Two identical halves, joined rim to rim with a flat baffle between them, make the muffler of a 30.5 cc two-stroke trimmer engine.
- One half bolts over an exhaust port 8.6 mm high and 17 wide, with a gasket between; the other takes a 14 mm tailpipe, welded in. Both openings are on the half's centre.
- Two M5 screws, 31 mm apart and centred on the port, pass through the whole muffler. Sleeves inside carry their clamping force.
- Each half encloses at least 50 cm³.
- Heat shields leave a space 73 mm square across the screws' direction.
- The joint must be gas-tight for the engine's life.
- Skin up to about 500 °C, engine vibration, rain and wet grass.
- 120,000 halves a year.

Since either half may face the port or the tailpipe, one 14.2 mm hole has to serve both. The 14 mm pipe slips in for welding. The hole's 158 mm² is more than the port's section, but the port is wider than the hole: the floor covers 1.4 mm of it at each end and leaves about 114 mm² open straight ahead. That still matches the tailpipe's 12 mm bore, which has 113 mm².

I deep draw the shell from 0.8 mm DC01, a soft steel made for drawing and easy to weld. The body is 56 mm square and 21.5 mm deep, which encloses about 58 cm³. Its corners have a 14 mm radius, and the edges of floor and rim are rounded too, so that the sheet flows into the die without tearing.

A flange runs round it to 68 mm square. Its corners share their centres with the body's, so it is 6 mm wide all round, of which 2.8 mm stays flat. That is too narrow for a resistance seam weld, which is some 4 mm wide in 0.8 mm sheet. So the flat only serves to clamp both shells and the baffle together, while a TIG weld melts their three edges into one bead all round the rim. The holes, 5.5 mm for the screws, are pierced after drawing, which would distort them. Silicone paint that bears 600 °C goes on after welding.

The model, in CadQuery:

```python
"""Muffler shell."""

import cadquery as cq

PORT_SCREW = 15.5
MUFFLER_W = 56
MUFFLER_DEEP = 21.5
MUFFLER_T = 0.8
MUFFLER_RIM = 68
MUFFLER_PORT = 14.2


def muffler_form(inset=0, reach=MUFFLER_RIM):
    """The shell's outside on a slab, or with inset its inside."""
    half = MUFFLER_W / 2 - inset
    top = MUFFLER_T - inset
    slab = (
        cq.Workplane("XY", origin=(0, 0, -10))
        .rect(2 * reach, 2 * reach)
        .extrude(top + 10)
    )
    body = (
        cq.Workplane("XY", origin=(0, 0, -1))
        .rect(2 * half, 2 * half)
        .extrude(MUFFLER_DEEP - inset + 1)
        .edges("|Z")
        .fillet(14 - inset)
    )
    root = cq.selectors.BoxSelector(
        (-half - 1, -half - 1, top - 0.1), (half + 1, half + 1, top + 0.1)
    )
    return (
        slab.union(body)
        .faces(">Z")
        .edges()
        .fillet(4.8 - inset)
        .edges(root)
        .fillet(3.2 + inset)
    )


rim = (
    cq.Workplane("XY")
    .rect(MUFFLER_RIM, MUFFLER_RIM)
    .extrude(MUFFLER_DEEP)
    .edges("|Z")
    .fillet(20)
)

shell = muffler_form().cut(muffler_form(MUFFLER_T)).intersect(rim)

shell = (
    shell.faces(">Z")
    .workplane(origin=(0, 0, 0))
    .hole(MUFFLER_PORT)
    .faces(">Z")
    .workplane(origin=(0, 0, 0))
    .pushPoints([(PORT_SCREW, 0), (-PORT_SCREW, 0)])
    .hole(5.5)
)

result = shell
```
